Each side of a 6.5 kg pool robot runs on one endless belt, which must grip wet tile, climb walls and pass a pull of up to 120 N. It runs round a driven wheel with 37 ribs and an undriven one with 22, whose ribs carry its inside at 60 and 35.1 mm radius, falling by 0.2 mm toward its inboard edge, on axles 314 mm apart along the floor and 24.9 mm in height, adjustable by 4.5 mm each way but not sprung. From the belt's inboard edge, the ribs, 4.5 mm high and at most 3.4 mm thick, span 0 to 25.7 mm, and beyond them both wheels have a groove to 32.3 mm, 13 mm deep; the belt may be 40 mm wide. It works in chlorinated water with sand, and 100,000 are needed a year.

Grip, stretch and wear point to TPU, of a polyether grade because polyester ones break down in water, and moulding the loop endless avoids a joint. The band is 38 mm wide, and 3 mm thick where the mould parts but 2.5 mm at the inboard edge, so 120 N gives about 1.1 MPa.

Ninety teeth, 4.2 mm high, fit between the wheels' ribs. Outboard of them a row of 9.5 mm pegs runs in the grooves and keeps the belt from walking off when the robot turns.

There is no sprung tensioner, so the belt tensions itself. It is moulded 934 mm long at mid-band and stretched by 6 mm, or 0.6%, onto the wheels. That brings the pitch to 10.45 mm, which suits both rib counts. The stretch pulls with only about 11 N, so at 120 N the tight run lengthens by several percent and the other goes slack; whether teeth then skip is to be tested.

Outside are 45 lugs, 4 mm high, one over every second tooth. The band between teeth stays thin there and bends round the small wheel. The mould parts across the width, through the pegs. The draw is up to 29 mm long, and TPU would cling to straight walls, so band, teeth, pegs and lugs taper by 0.5° each way from the parting. That takes 0.25 mm off each face of the band at the inboard edge. There it lies nearer the axles, the more so as the ribs are lower too, which leaves 3 mm of the 6 mm stretch, and the teeth bear first near the pegs. There their feet are 6 mm wide, against 5.7 mm at the inboard edge, which leaves 0.3 mm or more to the ribs on each side. The lugs too meet the floor first near the pegs, as their tips lie 0.7 mm higher at the inboard edge; what that costs in grip is to be tested.

CAD program (build123d, mm):

```python
"""Track, as moulded. The origin is on the driven wheel's axle, x runs toward the undriven wheel's axle, and z is the distance from the robot's centre plane.
The belt's inboard edge is at z = TRACK_Y; sizes named _Y lie along z."""

from math import acos, atan, atan2, cos, degrees, hypot, radians, sin
from build123d import *

WHEELBASE = 314
WHEEL_R, IDLER_R = 60, 35.1  # at the inside of the track's band
BAND, LUG, TOOTH = 3, 4, 4.2
TRACK_TEETH = 90
TRACK_SHORT = 1.5  # at each end: the band is drawn as moulded, so much into the wheels; stretched on, it pulls about 11 N
TRACK_Y = 153
TRACK_W = 38
PEG, PEG_Y = 9.5, (179.2, 184.5)
EDGES_Y = (TRACK_Y, TRACK_Y + TRACK_W)
PARTING_Y, DRAFT = 182, 0.5  # the mould parts through the pegs, and all narrows from there to both edges


def level(z):
    return Plane.XY.offset(z)


def shape(plane, corners):
    """A polygon; a third number rounds that corner."""
    with BuildSketch(plane) as sketch:
        points = [c[:2] for c in corners]
        turning = sum(a[0] * b[1] - a[1] * b[0] for a, b in zip(points, points[1:] + points[:1]))
        Polygon(*(points if turning > 0 else points[::-1]), align=None)
        for x, y, radius in sorted((c for c in corners if c[2:] and c[2]), key=lambda c: c[2]):
            fillet(sketch.vertices().sort_by_distance((x, y, 0))[0], radius)
    return sketch.sketch


def polar(at, r, angle):
    return at[0] + r * cos(radians(angle)), at[1] + r * sin(radians(angle))


def band(plane, circles, grow=0):
    """What a taut band encloses round the circles (centre, radius), listed anticlockwise."""
    pairs = list(zip(circles, circles[1:] + circles[:1]))
    leaves = [degrees(atan2(b[1] - a[1], b[0] - a[0]) - acos((r - q) / hypot(b[0] - a[0], b[1] - a[1]))) for (a, r), (b, q) in pairs]
    with BuildSketch(plane) as sketch:
        with BuildLine():
            for k, ((a, r), (b, q)) in enumerate(pairs):
                CenterArc(a, r + grow, leaves[k - 1], (leaves[k] - leaves[k - 1]) % 360)
                Line(polar(a, r + grow, leaves[k]), polar(b, q + grow, leaves[k]))
        make_face()
    return sketch.sketch


def drafted(sketch, length):
    """A prism on the sketch that narrows as it leaves it; a negative length goes backward."""
    face = sketch.face()
    plane = Plane(face)
    prism = Solid.extrude_taper(plane.to_local_coords(face), (0, 0, abs(length)), DRAFT)
    return plane.from_local_coords(prism if prism.center().Z * length > 0 else prism.mirror(Plane.XY))


def parted(sketch, ends):
    """Two prisms on a sketch in the mould's parting, which narrow toward those ends."""
    return [drafted(sketch, end - PARTING_Y) for end in ends]


def widening(end):
    """How far the draft has moved the band's inside outward at that end."""
    return abs(end - PARTING_Y) * sin(radians(DRAFT)) / cos(radians(DRAFT))


SPAN = hypot(WHEELBASE, WHEEL_R - IDLER_R)
TILT = degrees(atan((WHEEL_R - IDLER_R) / WHEELBASE))  # the fall of the line from wheel to idler
FRONT_WRAP, REAR_WRAP = radians(90 + TILT) * (WHEEL_R + BAND / 2), radians(90 - TILT) * (IDLER_R + BAND / 2)
TRACK_ENDS = [((TRACK_SHORT, 0), WHEEL_R), ((SPAN - TRACK_SHORT, 0), IDLER_R)]
TRACK_RUN = WHEELBASE - 2 * TRACK_SHORT
TRACK_PITCH = 2 * (FRONT_WRAP + TRACK_RUN + REAR_WRAP) / TRACK_TEETH  # as moulded, along the middle of the band


def on_track(k):
    """The place of tooth k on the inside of the band, counted from the front; its x points outward."""
    s, way = (k * TRACK_PITCH, 1) if k <= TRACK_TEETH / 2 else ((TRACK_TEETH - k) * TRACK_PITCH, -1)
    if s < FRONT_WRAP:
        (at, r), angle, run = TRACK_ENDS[0], 180 - degrees(s / (WHEEL_R + BAND / 2)), 0
    elif s < FRONT_WRAP + TRACK_RUN:
        (at, r), angle, run = TRACK_ENDS[0], 90 - TILT, s - FRONT_WRAP
    else:
        (at, r), angle, run = TRACK_ENDS[1], 90 - TILT - degrees((s - FRONT_WRAP - TRACK_RUN) / (IDLER_R + BAND / 2)), 0
    x, y = polar(polar(at, r, angle), run, angle - 90)
    return Pos(x, way * y) * Rot(0, 0, way * angle)


# The feet of lugs and teeth are so wide that no flank crosses a line where the band's flat runs meet its bends: there the union can lose a piece
with BuildPart() as lug:
    add(parted(shape(level(PARTING_Y), [(BAND - 1, -3.55), (BAND + LUG, -1.5), (BAND + LUG, 1.5), (BAND - 1, 3.55)]), EDGES_Y))
    faces = lug.faces().sort_by(Axis.Z)
    chamfer([end.edges().sort_by(Axis.X)[-1] for end in (faces[0], faces[-1])], 2.4)
with BuildPart() as tooth:
    add(drafted(shape(level(PEG_Y[0]), [(0.8, -3.25), (-TOOTH, -1.7), (-TOOTH, 1.7), (0.8, 3.25)]), TRACK_Y - PEG_Y[0]))
    add(parted(shape(level(PARTING_Y), [(0.9, -3.35), (1 - PEG, -1.9), (-PEG, -0.9), (-PEG, 0.9), (1 - PEG, 1.9), (0.9, 3.35)]), PEG_Y))  # wider than the teeth, which would else be undercut
with BuildPart() as track:
    add(parted(band(level(PARTING_Y), TRACK_ENDS, BAND), EDGES_Y))
    add([drafted(band(level(end), TRACK_ENDS, widening(end)), PARTING_Y - end) for end in EDGES_Y], mode=Mode.SUBTRACT)
    add([on_track(k) * tooth.part for k in range(TRACK_TEETH)] + [on_track(k) * lug.part for k in range(0, TRACK_TEETH, 2)])

result = track.part
```
